Behind the motor of a robot joint, one part holds the shaft's rear bearing, the brake's solenoid and the motor's electronics. Datum: its face toward the motor, z away from it; angles about the shaft.

- Motor can: 131 mm outside, 118 mm bore, rim at z 2. M3 threads at radius 62 mm: 25, 145, 215 and 335°.
- Bearing 30 × 42 × 7 at z 0 to 7, with an estimated thrust of 400 N either way. A retainer on the motor side has three M3 threads at radius 24.5 mm: 45, 165 and 285°. From z 7 an encoder's hub, 38 mm across, turns with the shaft.
- Solenoid with an M8 × 1 nose, 8 mm long, at radius 45 mm, 105°. Its pin takes 240 N sideways.
- Circuit board on M3 pillars at radius 46 mm: 0, 50, 200 and 310°. A block that brings its heat has M3 screws at (±18, −45).
- Motor leads, 11 mm wide along the rim and 6 mm deep, pass at 232°, 57 to 63 mm from the axis.
- Yearly need: 800.

The solenoid's nose fixes the thickness: 8 mm gives it a full thread. The part is a disc of 6061-T6, turned and then milled, drilled and tapped, which also spreads the electronics' heat to the motor can.

The bearing's seat is 42 mm across and 7 mm deep, bored from the motor side. A 1 mm lip behind it takes thrust one way: 400 / (π × 42 × 1) = 3 MPa in shear. The lip's bore of 39 mm clears the encoder's hub by 0.5 mm a side. The retainer takes it the other way. Its threads are on the motor side, so its three screws come through from the back.

A 2 mm spigot centres the disc in the can with 0.06 mm of play a side. The disc is as wide as the can, so nothing catches when the unit slides into the arm. A slot 14 mm wide, open at the rim, lets the leads be laid in from outside.

The model, in CadQuery:

```python
"""Rear flange 40."""

from math import cos, radians, sin
import cadquery as cq

CLEAR_M3 = 3.4
WIDE_PLAY = 0.06  # a side, off pilots: 100 across and larger
BEARING_W = 7
FLANGE_T = 8
FLANGE_SPIGOT = 2
SOLENOID_NOSE = 8
SOLENOID_AT = 105
POSTS_AT = (0, 50, 200, 310)
FLANGE_SCREWS_AT = (25, 145, 215, 335)
HEAT_SCREWS = [(-18, -45), (18, -45)]

journal = 30
pin = 45
posts = 46
slot = 14
leads_at = 232
motor_d = 115
can = motor_d / 2 + 8
can_screws = can - 3.5


def polar(r, angle):
    return r * cos(radians(angle)), r * sin(radians(angle))


def spread(count, start=0):
    return [start + 360 * k / count for k in range(count)]


def circle_of(r, angles):
    return [polar(r, a) for a in angles]


def drill(points, d):
    return cq.Workplane("XY").pushPoints(points).circle(d / 2).extrude(FLANGE_T)


# its shoulder and the retainer clamp the rear bearing, which takes the wave generator's thrust both ways
seat, spigot = journal / 2 + 6, motor_d / 2 + 1.5 - WIDE_PLAY
lip = seat - 1.5
edge = 0.3  # a lead-in chamfer on each square outside corner
outline = [
    (seat, edge), (seat + edge, 0),
    (spigot - edge, 0), (spigot, edge),
    (spigot, FLANGE_SPIGOT),
    (can - edge, FLANGE_SPIGOT), (can, FLANGE_SPIGOT + edge),
    (can, FLANGE_T - edge), (can - edge, FLANGE_T),
    (lip + edge, FLANGE_T), (lip, FLANGE_T - edge),
    (lip, BEARING_W + edge), (lip + edge, BEARING_W),
    (seat, BEARING_W),
]

# The way of the motor's leads past the brake.
lead_notch = (
    cq.Workplane("XY")
    .box(23, slot, FLANGE_T, centered=(True, True, False))
    .edges("|Z").fillet(0.32 * slot)
    .translate((can, 0, 0))
    .rotate((0, 0, 0), (0, 0, 1), leads_at)
)

retainer_screws = circle_of(journal / 2 + 9.5, spread(3, SOLENOID_AT - 60))
tapped_m3 = circle_of(posts, POSTS_AT) + HEAT_SCREWS

flange = (
    cq.Workplane("XZ")
    .polyline(outline).close()
    .revolve(360, (0, 0), (0, 1))
    .cut(lead_notch)
    .cut(drill(circle_of(can_screws, FLANGE_SCREWS_AT) + retainer_screws, CLEAR_M3))
    .cut(drill(tapped_m3, 3))
    .cut(drill([polar(pin, SOLENOID_AT)], SOLENOID_NOSE))
)

result = flange
```
